We need a short post that stands on a motor and carries a two-bladed rotor hub, which rocks on a cross pin like a seesaw.

Heights are from the motor's top face. The shaft's head, Ø17 and 1.5 mm high, centres the post. The motor has four M5 threads at ±13.5 mm, and rubber buffers of Ø13 stand at ±33 mm on the line square to the pin.

The pin is Ø8, 25 mm up, and must not turn or creep in the post. The hub surrounds the post from 11 to 31 mm up and rocks 8° each way. Its slot is 20.2 mm wide along the pin and 27 mm across it.

Worst loads together: 20 N m of torque and 264 N of lift, outdoors. 80,000 a year.

The hub's slot sets the post at Ø20, and the four threads call for a wide foot, here Ø50 and 4 mm thick. Turned from Ø50 bar, about three quarters would become chips. At this volume I forge the shape in 7075-T6, then turn it, drill it and anodise it.

Torque tries to skew the pin in its hole. Over 20 mm of length the peak pressure is 6 × 20,000 / (8 × 20²) = 38 MPa, which this alloy carries easily. The hole is reamed.

A cone from Ø26 to Ø20 stiffens the root and ends 2 mm below the hub. The foot clears the buffers by 1.5 mm.

To lock the pin, an M5 thread runs down the post's axis for a set screw that bears on it. The key reaches it from the top through a 5.5 mm hole. A 10 mm cross hole lies above the thread, 44 mm up. A recess underneath, 1.6 mm deep, fits over the shaft's head.

The part in CadQuery (millimetres):

```python
"""Rotor mast. The blade hub teeters on it. A set screw under its eye locks the pin. The motor's top face is at z = 57."""

import cadquery as cq

BELL_TOP = 57
HUB_FOOT = 68
MAST_D, MAST_FLANGE, MAST_FLANGE_T = 20, 50, 4
MAST_TOP, MAST_EYE, MAST_EYE_Z = 110, 10, 101
TEETER_Z = 82
TEETER_PIN = 8
HUB_BOLTS = [(x, y) for x in (-13.5, 13.5) for y in (-13.5, 13.5)]

SHAFT_HEAD = BELL_TOP + 1.5
PILOT_D = 17
MAST_PROFILE = [
    (MAST_D / 2 - 2, MAST_TOP),
    (MAST_D / 2, MAST_TOP - 2),
    (MAST_D / 2, HUB_FOOT - 2),
    (13, BELL_TOP + MAST_FLANGE_T),
    (MAST_FLANGE / 2, BELL_TOP + MAST_FLANGE_T),
    (MAST_FLANGE / 2, BELL_TOP),
]

mast = (
    cq.Workplane("XZ")
    .polyline([
        (0, MAST_TOP),
        *MAST_PROFILE,
        (PILOT_D / 2, BELL_TOP),
        (PILOT_D / 2, SHAFT_HEAD + 0.1),
        (0, SHAFT_HEAD + 0.1),
    ])
    .close()
    .revolve(360, (0, 0, 0), (0, 1, 0))
)

# Cross holes: the eye and the teeter pin
eye = cq.Workplane("XZ").center(0, MAST_EYE_Z).circle(MAST_EYE / 2).extrude(MAST_D, both=True)
teeter = cq.Workplane("XZ").center(0, TEETER_Z).circle(TEETER_PIN / 2).extrude(MAST_D, both=True)

# Holes on the axis: from the top into the eye, and the set screw from the eye to the pin
top_hole = cq.Workplane("XY").workplane(offset=MAST_EYE_Z).circle(5.5 / 2).extrude(MAST_TOP - MAST_EYE_Z + 1)
set_screw = cq.Workplane("XY").workplane(offset=TEETER_Z).circle(5 / 2).extrude(MAST_EYE_Z - TEETER_Z)

bolts = (
    cq.Workplane("XY")
    .workplane(offset=BELL_TOP - 1)
    .pushPoints(HUB_BOLTS)
    .circle(5.5 / 2)
    .extrude(MAST_FLANGE_T + 2)
)

result = mast.cut(eye).cut(top_hole).cut(teeter).cut(set_screw).cut(bolts)
```
